This housing carries a servo motor's rear bearing, brake, resolver and cable receptacles; sizes are in mm behind its front face, y up. It meets a 95 js6 spigot, 5 long, with a 3 dowel at (-23, 45.5) and M4 screws reaching 6 in at (28.5, 45) and quarter turns; a 70 brake seated at 31, four M4 on a 63 circle; a 35 x 11 bearing from 30.8, its retaining ring drawn by three M3 on a 50 circle from behind; a 36.83 resolver from 50, turned to set it; a cover with a 92.5 socket at 43.8, four M3 on an 85 circle; and two 25.4 square receptacles at 21.5, x ±18.5, y 49.5. Two 11.7 x 5 lead sockets pass at radius 40.3, left and right, and the brake's 8.2 x 5 socket at 31.7, above the shaft; 3 dowels set the brake at (0, -31.5) and the cover at (29, 45.5); an earth lead ends inside on an M4 screw of its own; the motor's four M8 mounting screws, on a 115 circle, need room at the corners; loads are 130 N radial, 180 N rearward and 6 N m; it is hosed down, and 4,000 are made yearly.

Bearing and brake must keep their distance, so both sit on one web across the housing, 5 mm thick and 3.5 mm where the brake is let into it. The shape has many bosses and openings, and at 4,000 a year it is die-cast in A380, with sides leaning 0.75° for the die.

The bearing goes in from the front against a shoulder at 41.8 mm, which takes the 180 N rearward. The brake's 70 mm pilot is turned in the same chucking. The part is then held in a bore from that setup while the resolver's seat and the cover's pilot are turned, so they run true to the bearing.

Windows through the web are cast for the lead sockets and the receptacles' leads. The top is milled flat at 49.5 mm, since the receptacles must seal on it. The four long screws end in blind holes with thread cut 8.6 mm deep, so they bring no water in. Scallops from the rear hollow the thick lobes.

The model, in CadQuery:

```python
"""Rear housing, from its front face; y is up.

A size that ends in _AT is a distance behind the motor's mounting face, which lies 85 ahead of this housing's front face.
"""

import math
import cadquery as cq

FRAME = 100
LAND = 65  # width of a side between the corner reliefs
RELIEF_R = 8.5  # a relief leaves 8 round each mounting hole, for an ISO 4762 M8 screw on an ISO 7092 washer
EDGE_R = 1.5
GROOVE_PITCH, GROOVE_R, GROOVE_DEPTH = 14, 1.5, 0.7
GROOVES = [k * GROOVE_PITCH for k in (-1.5, -0.5, 0.5, 1.5)]
FLANGE_T = 10
HOUSING_L = 75
REAR_L = 43
REAR_AT = FLANGE_T + HOUSING_L
STOCK = 0.5  # on cast faces that are machined
PARTING_STOCK = 0.8  # on the face that carries the gate
NOSE_R = 0.4  # inside corners of turned faces
SOCKET_D, SOCKET_L = 95, 5.3
DOWEL_D = 3
DOWEL_TIGHT_D = DOWEL_D - 0.02
DOWEL_SEAT_L = 5
DOWEL_SOCKET_L = 4.5
DOWEL_XY, COVER_DOWEL_XY = (-23, 45.5), (29, 45.5)
JOINT_DOWEL_HOLE = DOWEL_D + 0.2  # beside a spigot, a dowel only clocks the joint
TIE_XY = (28.5, 45)
CHANNEL_ANGLES = (0, 180)  # phases, thermistors
BRAKE_SOCKET_R = 31.7
BRAKE_OD = 70
BRAKE_SEAT_AT = 116
BRAKE_CIRCLE = 63
BRAKE_DOWEL_XY = (0, -BRAKE_CIRCLE / 2)
REAR_OD = 35
REAR_W = 11
RETAINER_CIRCLE = 50
RETAINER_BOSS_D, RETAINER_BOSS_H = 7.5, 2.5  # its screws go in from the cover's side, so that the housing slides off the bearing
BEARING_PROUD = 0.2  # so that the retainer bears on the outer ring, and not on the housing
REAR_BEARING_AT = BRAKE_SEAT_AT - BEARING_PROUD
RESOLVER_OD = 36.83
RESOLVER_AT = 135
RESOLVER_RIM = 2.36
CLAMP_CIRCLE = 44
HEEL_D, HEEL_H = 48.6, 0.3  # each clamp bridges from this heel on the hub to the resolver's rim
M3_HOLE, M4_HOLE = 3.4, 4.5
H6 = 0.01  # the mean oversize of a bearing's seat in its housing
REAR_DRAFT = 0.75  # the sides lean for the die
TOP_Y = 49.5  # the top is milled flat for the connectors' seals
BRAKE_ROOM_D, WEB_FRONT, WEB_BACK, REAR_ROOM_D = 92.5, 29.5, 34.5, 88.5
REAR_HUB_D, BEARING_LIP_D, BEARING_LIP_T, NUT_ROOM_D, HUB_BOSS_D = 42, 30, 2, 33.5, 7.5
REAR_HUB_END = RESOLVER_AT + RESOLVER_RIM - REAR_AT
WINDOW_R = 39.8
WINDOWS = [  # radius, angle, length, width, corner radius
    *[(WINDOW_R, a, 15, 7, 2.5) for a in (62, 118)],  # the receptacles' leads, with their plugs
    *[(WINDOW_R + 0.1, a, 13, 6.8, 1.2) for a in CHANNEL_ANGLES],  # the stator's sockets
    (BRAKE_SOCKET_R + 1, 90, 9.5, 8, 1.2),  # the brake's socket
]
WINDOW_DRAFT = 4
EARTH_XY, EARTH_BOSS_D, EARTH_BOSS_H = (31.5, 11.5), 9.5, 10  # its top is milled, and masked for painting
SCALLOP_XY, SCALLOP_D, SCALLOP_FLOOR, SCALLOP_DRAFT = (21.5, 41.3), 10.5, 6.8, 1.5  # they hollow the body's eight lobes
CORED_LEAD_D, CORED_LEAD_L = 3.1, 7  # cored ahead of the M4 drill, and in the lobes without a screw
COVER_PILOT_D = 92.5
COVER_PILOT_L = 3
COVER_SCREW_CIRCLE = 85
REAR_BOSS_D = 7.5
CONNECTOR_AT, CONNECTOR_X = 106.5, 18.5
BASE_HOLES = 19.8
LEAD_HOLE = 15.5
COVER_TAP, CLAMP_TAP = (3, 2.5, 7.8, 8.7), (3, 2.5, 8.4, 9.3)
CONNECTOR_TAP = (2.5, 2.05, 6.7, 7.5)
EARTH_TAP = (4, 3.3, 10.2, 11.3)
TIE_TAP = (4, 3.3, 8.6, 9.7)  # it ends close to a connector's screw: a flat drill, and a tap with a lead of 1.5 pitches (DIN 2197 E)


def polar(radius, angle):
    return radius * math.cos(math.radians(angle)), radius * math.sin(math.radians(angle))


def ring_of(circle, count, first=0):
    return [polar(circle / 2, first + k * 360 / count) for k in range(count)]


def quarters(x, y):
    """A place near the top side, and its like on the three other sides."""
    return [(x, y), (-y, x), (-x, -y), (y, -x)]


def slope(length, angle):
    return length * math.tan(math.radians(angle))


TIE_PLACES = quarters(*TIE_XY)
COVER_SCREW_PLACES = ring_of(COVER_SCREW_CIRCLE, 4, 45)
CORED_LEAD_PLACES = TIE_PLACES + quarters(*TIE_XY[::-1])
SCALLOP_PLACES = quarters(*SCALLOP_XY) + quarters(*SCALLOP_XY[::-1])
BRAKE_PLACES = ring_of(BRAKE_CIRCLE, 4, 45)
HUB_ANGLES = (90, 210, 330)
HUB_PLACES = [polar(CLAMP_CIRCLE / 2, a) for a in HUB_ANGLES]
RETAINER_PLACES = ring_of(RETAINER_CIRCLE, 3)
CONNECTOR_SCREW_PLACES = [(side * CONNECTOR_X + dx * BASE_HOLES / 2, CONNECTOR_AT + dz * BASE_HOLES / 2) for side in (-1, 1) for dx in (-1, 1) for dz in (-1, 1)]


def outline(corners):
    """A sketch through corners (u, v[, radius])."""
    sketch = cq.Sketch().face(cq.Wire.makePolygon([cq.Vector(c[0], c[1], 0) for c in corners], close=True))
    for u, v, radius in [c for c in corners if len(c) == 3]:
        sketch = sketch.vertices(cq.selectors.NearestToPointSelector((u, v, 0))).fillet(radius).reset()
    return sketch


def turned(*corners):
    """A solid of revolution about z, through corners (diameter, z[, radius])."""
    section = outline([(d / 2, *rest) for d, *rest in corners])
    return cq.Workplane("XZ").placeSketch(section).revolve(360, (0, 0, 0), (0, 1, 0))


def drilled(d, depth, point=118):
    """A blind hole down from z = 0, with the drill's point."""
    return turned((0, 0), (d, 0), (d, -depth), (0, -depth - slope(d / 2, 90 - point / 2)))


def tapped(thread, drill, thread_depth, drill_depth, point=118):
    return turned(
        (0, 0), (thread, 0), (thread, -thread_depth), (drill, -thread_depth),
        (drill, -drill_depth), (0, -drill_depth - slope(drill / 2, 90 - point / 2)))


def core_pin(d, length, draft):
    """A taper that stands on z = 0 with its wide end."""
    return cq.Workplane(obj=cq.Solid.makeCone(d / 2, d / 2 - slope(length, draft), length))


def on_face(z, places, facing=1):
    """Places on an end face that looks along +z or -z."""
    return [cq.Location((x, y, z), (0 if facing > 0 else 180, 0, 0)) for x, y in places]


def copies(tool, locations):
    return cq.Workplane(obj=cq.Compound.makeCompound([tool.val().moved(location) for location in locations]))


def body_outline(inset=0.0, top=0.0):
    """The square section with its four corner reliefs."""
    land, side, relief = LAND / 2 - inset, FRAME / 2 - inset, RELIEF_R + inset
    return outline([
        (land, -side, EDGE_R), (land, -land, relief), (side, -land, EDGE_R),
        (side, land, EDGE_R), (land, land, relief), (land, side + top, EDGE_R),
        (-land, side + top, EDGE_R), (-land, land, relief), (-side, land, EDGE_R),
        (-side, -land, EDGE_R), (-land, -land, relief), (-land, -side, EDGE_R),
    ])


def grooves(rows, start, length, draft, sides):
    """Round grooves along the sides, which lean in with the draft."""
    away = FRAME / 2 - slope(start, draft) + GROOVE_R - GROOVE_DEPTH
    return cq.Workplane(obj=cq.Compound.makeCompound([
        cq.Solid.makeCylinder(GROOVE_R, length, cq.Vector(away, row, start), cq.Vector(-slope(1, draft), 0, 1))
        .rotate(cq.Vector(0, 0, 0), cq.Vector(0, 0, 1), side)
        for side in sides for row in rows
    ]))


def waste(cut, z):
    """What a turned outline takes off: all between it and the plane at z."""
    return turned((cut[0][0], z), *cut, (cut[-1][0], z))


BRAKE_SEAT, BEARING_SHOULDER, RESOLVER_SEAT = BRAKE_SEAT_AT - REAR_AT, REAR_BEARING_AT + REAR_W - REAR_AT, RESOLVER_AT - REAR_AT
CLAMP_FLOOR = REAR_HUB_END - HEEL_H
REAR_SOCKET_CUT = [  # with the O-ring's lead-in
    (1.24 * FRAME, 0), (SOCKET_D + 0.8, 0), (SOCKET_D, 0.8), (SOCKET_D, SOCKET_L, NOSE_R), (SOCKET_D - 4, SOCKET_L),
]
REAR_PILOT_CUT = [  # its end takes the cover screws' pull, and sets the gasket's squeeze
    (COVER_SCREW_CIRCLE - REAR_BOSS_D - 3, REAR_L + COVER_PILOT_L), (COVER_PILOT_D - 1.1, REAR_L + COVER_PILOT_L), (COVER_PILOT_D - 0.1, REAR_L + COVER_PILOT_L - 0.5),
    (COVER_PILOT_D - 0.1, REAR_L, NOSE_R), (1.24 * FRAME, REAR_L),
]
REAR_BEARING_CUT = [
    (BRAKE_OD + 0.65, WEB_FRONT - STOCK), (BRAKE_OD + 0.65, WEB_FRONT), (BRAKE_OD + 0.05, WEB_FRONT + 0.3), (BRAKE_OD + 0.05, BRAKE_SEAT, NOSE_R), (REAR_OD + 1, BRAKE_SEAT),
    (REAR_OD + H6, BRAKE_SEAT + 0.5), (REAR_OD + H6, BEARING_SHOULDER, NOSE_R), (BEARING_LIP_D, BEARING_SHOULDER), (BEARING_LIP_D, BEARING_SHOULDER + BEARING_LIP_T + 1),
]
REAR_RESOLVER_CUT = [
    (CLAMP_CIRCLE + HUB_BOSS_D + 2, REAR_HUB_END), (HEEL_D, REAR_HUB_END), (HEEL_D - 1.2, CLAMP_FLOOR),
    (RESOLVER_OD + 0.63, CLAMP_FLOOR), (RESOLVER_OD + 0.03, CLAMP_FLOOR - 0.3), (RESOLVER_OD + 0.03, RESOLVER_SEAT, 0.2), (NUT_ROOM_D - 1, RESOLVER_SEAT),
]
LEAD_HOLE_DEPTH = 15
SCALLOP_TOP = REAR_L + COVER_PILOT_L + 1


def scallop(length):
    return core_pin(SCALLOP_D, length, SCALLOP_DRAFT).faces(">Z").edges().fillet(1.5)


def boss(d, height):
    """It stands on z = 0, with draft and a rounded root; d is at the root."""
    return turned((0, -1), (d + 2.4, -1), (d + 2.4, -0.1), (d, -0.1, 1), (d - 2 * slope(height, 2), height), (0, height))


def cast_brake_room(front, lip):
    room = turned(
        (0, front), (SOCKET_D - 0.8, front), (SOCKET_D - 1.4, SOCKET_L - STOCK), (BRAKE_ROOM_D, SOCKET_L - STOCK), (BRAKE_ROOM_D - 1.8, WEB_FRONT, 1.5),
        (BRAKE_OD - 0.8, WEB_FRONT), (BRAKE_OD - 1.2, BRAKE_SEAT - STOCK), (REAR_OD - 0.6, BRAKE_SEAT - STOCK), (REAR_OD - 1.6, lip - STOCK, 1),
        (BEARING_LIP_D - 0.8, lip - STOCK), (BEARING_LIP_D - 1.2, lip + BEARING_LIP_T), (0, lip + BEARING_LIP_T))
    ribs = (  # ribs under the connectors' inner screws
        cq.Workplane("XY")
        .pushPoints([(side * (CONNECTOR_X - BASE_HOLES / 2), 3.2 - TOP_Y) for side in (-1, 1)])
        .slot2D(6 + 7.5, 7.5, 90)
        .extrude(WEB_FRONT - SOCKET_L - 1.5, taper=2)
        .rotate((0, 0, 0), (1, 0, 0), 180)
        .translate((0, 0, WEB_FRONT + 0.5))
    )
    walls = room.val().Shells()[0]

    def at_rib_root(edge):
        middle = cq.Vertex.makeVertex(*edge.positionAt(0.5).toTuple())
        return middle.distance(walls) < 0.001 and middle.distance(ribs.val()) < 0.001

    return room.cut(ribs).edges().filter(at_rib_root).fillet(0.8)


def cast_rear_housing():
    front, back, hub_end, lip = -PARTING_STOCK, REAR_L + STOCK, REAR_HUB_END + STOCK, BEARING_SHOULDER
    tip = REAR_L + COVER_PILOT_L + STOCK
    casting = (
        cq.Workplane("XY", origin=(0, 0, front))
        .placeSketch(body_outline(slope(front, REAR_DRAFT), STOCK))
        .extrude(back - front, taper=REAR_DRAFT)
        .cut(grooves(GROOVES, -2, REAR_L + 4, REAR_DRAFT, (0, 180, 270)))
        .union(turned((0, REAR_L), (COVER_PILOT_D + 3, REAR_L), (COVER_PILOT_D + 3, back), (COVER_PILOT_D + 1.2, back, 0.6), (COVER_PILOT_D + 0.8, tip), (0, tip)))
        .cut(cast_brake_room(front, lip))
        .cut(turned((REAR_HUB_D + 0.8, tip), (REAR_ROOM_D, tip), (REAR_ROOM_D - 1, WEB_BACK, 1.5), (REAR_HUB_D + 1.4, WEB_BACK, 1.5)))
        .union(turned((0, tip), (REAR_HUB_D + 0.8, tip), (REAR_HUB_D + 0.6, hub_end), (0, hub_end)))
        .union(copies(core_pin(HUB_BOSS_D + 1, hub_end - WEB_BACK + 1, 1.5), on_face(WEB_BACK - 1, HUB_PLACES)))
        .union(copies(core_pin(REAR_BOSS_D + 0.7, tip - WEB_BACK + 1, 1.5), on_face(WEB_BACK - 1, COVER_SCREW_PLACES)))
        .union(copies(boss(RETAINER_BOSS_D, RETAINER_BOSS_H), on_face(WEB_BACK, RETAINER_PLACES)))
        .union(copies(boss(EARTH_BOSS_D, EARTH_BOSS_H + STOCK), on_face(WEB_BACK, [EARTH_XY])))
        .cut(turned(
            (0, hub_end), (RESOLVER_OD - 0.7, hub_end), (RESOLVER_OD - 1, RESOLVER_SEAT + STOCK), (NUT_ROOM_D + 0.4, RESOLVER_SEAT + STOCK),
            (NUT_ROOM_D - 0.4, lip + BEARING_LIP_T, 1), (0, lip + BEARING_LIP_T)))
    )
    for radius, angle, length, width, corner in WINDOWS:
        window = cq.Sketch().rect(length, width).vertices().fillet(corner)
        for reach, turn in ((WEB_BACK - WEB_FRONT + 0.1, 180), (1.5, 0)):  # each half of the die forms its side
            casting = casting.cut(
                cq.Workplane("XY")
                .placeSketch(window)
                .extrude(reach, taper=-WINDOW_DRAFT)
                .rotate((0, 0, 0), (1, 0, 0), turn)
                .rotate((0, 0, 0), (0, 0, 1), angle + 90)
                .translate((*polar(radius, angle), WEB_BACK))
            )
    lead_places = on_face(front, CORED_LEAD_PLACES) + on_face(WEB_BACK + EARTH_BOSS_H + STOCK, [EARTH_XY], -1)
    return (
        casting
        .cut(copies(scallop(SCALLOP_TOP - SCALLOP_FLOOR), on_face(SCALLOP_TOP, SCALLOP_PLACES, -1)))
        .cut(copies(core_pin(CORED_LEAD_D, CORED_LEAD_L, 2.5), lead_places))
    )


def level(z):
    return cq.Workplane("XY", origin=(0, 0, z))


housing = cast_rear_housing()
for cut in (REAR_SOCKET_CUT, [*REAR_BEARING_CUT, (0, REAR_BEARING_CUT[-1][1])]):
    housing = housing.cut(waste(cut, -2))
for cut in (REAR_PILOT_CUT, REAR_RESOLVER_CUT):
    housing = housing.cut(waste(cut, REAR_HUB_END + 2))
housing = housing.cut(cq.Workplane("XZ", origin=(0, TOP_Y, 0)).rect(2 * FRAME, 2 * FRAME).extrude(-FRAME))
housing = housing.copyWorkplane(level(WEB_BACK + EARTH_BOSS_H + STOCK)).pushPoints([EARTH_XY]).hole(EARTH_BOSS_D, STOCK)
housing = housing.cut(copies(tapped(*TIE_TAP, point=180), on_face(0, TIE_PLACES, -1)))
for face, places, tap in ((REAR_L + COVER_PILOT_L, COVER_SCREW_PLACES, COVER_TAP), (REAR_HUB_END, HUB_PLACES, CLAMP_TAP), (WEB_BACK + EARTH_BOSS_H, [EARTH_XY], EARTH_TAP)):
    housing = housing.cut(copies(tapped(*tap), on_face(face, places)))
housing = (
    housing
    .copyWorkplane(level(WEB_BACK + RETAINER_BOSS_H))
    .pushPoints(RETAINER_PLACES)
    .hole(M3_HOLE, WEB_BACK + RETAINER_BOSS_H - WEB_FRONT)
    .copyWorkplane(level(WEB_BACK))
    .pushPoints([BRAKE_DOWEL_XY])
    .hole(DOWEL_TIGHT_D, WEB_BACK - WEB_FRONT)
    .copyWorkplane(level(WEB_BACK))
    .pushPoints(BRAKE_PLACES)
    .hole(M4_HOLE, WEB_BACK - WEB_FRONT)
    .cut(copies(drilled(JOINT_DOWEL_HOLE, DOWEL_SOCKET_L), on_face(0, [DOWEL_XY], -1)))
    .cut(copies(drilled(DOWEL_TIGHT_D, DOWEL_SEAT_L), on_face(REAR_L, [COVER_DOWEL_XY])))
    .cut(copies(
        drilled(LEAD_HOLE, LEAD_HOLE_DEPTH),
        [cq.Location((side * CONNECTOR_X, TOP_Y, CONNECTOR_AT - REAR_AT), (-90, 0, 0)) for side in (-1, 1)]))
    .cut(copies(
        tapped(*CONNECTOR_TAP),
        [cq.Location((x, TOP_Y, at - REAR_AT), (-90, 0, 0)) for x, at in CONNECTOR_SCREW_PLACES]))
)

result = housing
```
